Design the crank that drives a 16-slot Geneva wheel, half a turn a station. Heights are from the wheel's top face.

- The wheel's axis is parallel, 120 mm away. In the dwell, two opposite rollers hold one tooth.
- The rollers hang below on 8 mm studs, 20 mm long, with 16 x 1.6 mm washers and M8 nuts 9.2 mm high.
- The 15 mm gear shaft reaches down to 14 mm. Its 5 mm key stands out 2 mm over 20 mm. The motor's boss ends at 48 mm.
- A 3205 bearing sits at 26.3 to 46.9 mm; its inner ring is 25 x 33 mm. Its housing starts at 24 mm.
- Two signal flags lie on top, 45 degrees clockwise of each roller, with M3 screws at radii 20.5 and 27.5 mm.
- Torque is 18 N m, 30 at peak. A roller bears 0.62 kN.
- 200 a year.

Two rollers can hold a tooth only if they stand at the right radius: 120 x sin 11.25° = 23.41 mm. I ream both stud holes from the bore in one set-up. The crank is turned from heat-treated 42CrMo4, as its key and journal are loaded at every index.

The disc is 63 mm across, which leaves 4.1 mm of metal outside the stud holes. It is 9 mm thick: with washer and nut that makes 19.8 mm, so the 20 mm stud fills its nut.

Above it, a 29 mm hub clears the washers by 0.9 mm and ends in a shoulder that touches only the bearing's inner ring. The journal, ground to 25.01 mm, passes the roller's force to that bearing and spares the gear shaft.

At peak torque the key presses with 30 / 0.0075 = 4 kN on 20 x 2 mm, or 100 N/mm². Two M6 set screws in the hub keep the crank from sliding.

CAD program (FreeCAD, mm):

```python
"""Crank. Its z = 0 is the disc's underside, 1 mm above the wheel's top face.

CRANK_Z and PLATE_Z are heights above the underside of the machine's base, 58 mm below the wheel's top face.
"""

import FreeCAD as App
import Part
from FreeCAD import Vector
from math import cos, radians, sin

COVE = 1.5
EDGE = 0.5  # chamfer of a turned rim
STATIONS = 16
STEP = 360 / STATIONS
CENTRES = 120
DRIVE_ANGLE = 45
ROLLERS = [0, 180]  # half a turn a station; in the dwell both rollers hold one tooth between them
CRANK_R = CENTRES * sin(radians(STEP / 2))
ROLLER_STUD = 8
CRANK_Z, CRANK_T, CRANK_D, CRANK_HUB_D, CRANK_H = 59, 9, 63, 29, 46
CRANK_SET_Z = 18
CRANK_SETS = [215, 280]
CRANK_BEARING_BORE = 25
CRANK_BEARING_W = 20.6
CRANK_JOURNAL = CRANK_BEARING_BORE + 0.01  # k5
FLAG_SCREWS = [(20.5, 0), (27.5, 0)]
PLATE_Z = 88
PLATE_T = 22
SPIGOT_RING_H = 5
HOUSING_L = CRANK_BEARING_W + SPIGOT_RING_H + 0.1
MOTOR_Z = PLATE_Z + PLATE_T
CRANK_SHOULDER = MOTOR_Z - HOUSING_L - CRANK_Z
SHAFT_D = 15
KEYWAY_DEPTH = 2.3
KEY_W = 5
ROOT_R = 0.5
Z = Vector(0, 0, 1)


def turned(points):
    """Points of a turned profile, given as radius and height."""
    return [Vector(r, 0, z) for r, z in points]


def arc(*points):
    return Part.Arc(*turned(points)).toShape()


def around(point, angle):
    """The point turned about z."""
    return App.Rotation(Z, angle).multVec(Vector(*point))


FLAG_TURNS = [a - 180 - DRIVE_ANGLE for a in ROLLERS]

disc_r = CRANK_D / 2
hub_r = CRANK_HUB_D / 2
journal_r = CRANK_JOURNAL / 2
shaft_r = SHAFT_D / 2
root = ROOT_R * (1 - cos(radians(45)))

outline = Part.makePolygon(turned([
    (journal_r, CRANK_SHOULDER + COVE),
    (journal_r, CRANK_H - EDGE),
    (journal_r - EDGE, CRANK_H),
    (shaft_r, CRANK_H),
    (shaft_r, 0),
    (disc_r - EDGE, 0),
    (disc_r, EDGE),
    (disc_r, CRANK_T - EDGE),
    (disc_r - EDGE, CRANK_T),
    (hub_r + ROOT_R, CRANK_T),
]))
hub_root = arc(
    (hub_r + ROOT_R, CRANK_T),
    (hub_r + root, CRANK_T + root),
    (hub_r, CRANK_T + ROOT_R),
)
hub = Part.makePolygon(turned([
    (hub_r, CRANK_T + ROOT_R),
    (hub_r, CRANK_SHOULDER),
    (journal_r, CRANK_SHOULDER),
]))
# A half-round groove about z, from the shoulder upward.
cove = arc(
    (journal_r, CRANK_SHOULDER),
    (journal_r - COVE / 2, CRANK_SHOULDER + COVE / 2),
    (journal_r, CRANK_SHOULDER + COVE),
)
profile = Part.Wire(outline.Edges + [hub_root] + hub.Edges + [cove])
crank = Part.Face(profile).revolve(Vector(0, 0, 0), Z, 360)

keyway_x = shaft_r + KEYWAY_DEPTH
keyway = Part.makeBox(keyway_x, KEY_W, CRANK_H, Vector(0, -KEY_W / 2, 0))
corners = [e for e in keyway.Edges
           if abs(e.BoundBox.ZLength - CRANK_H) < 0.01 and abs(e.CenterOfMass.x - keyway_x) < 0.01]
crank = crank.cut(keyway.makeFillet(ROOT_R, corners))

holes = [Part.makeCylinder(ROLLER_STUD / 2, CRANK_T, around((CRANK_R, 0, 0), a)) for a in ROLLERS]
holes += [Part.makeCylinder(3, CRANK_HUB_D, Vector(0, 0, CRANK_SET_Z), around((1, 0, 0), a)) for a in CRANK_SETS]
holes += [Part.makeCylinder(1.5, CRANK_T, around((x, y, 0), a)) for a in FLAG_TURNS for x, y in FLAG_SCREWS]
for hole in holes:
    crank = crank.cut(hole)

result = crank
Part.show(result)
```
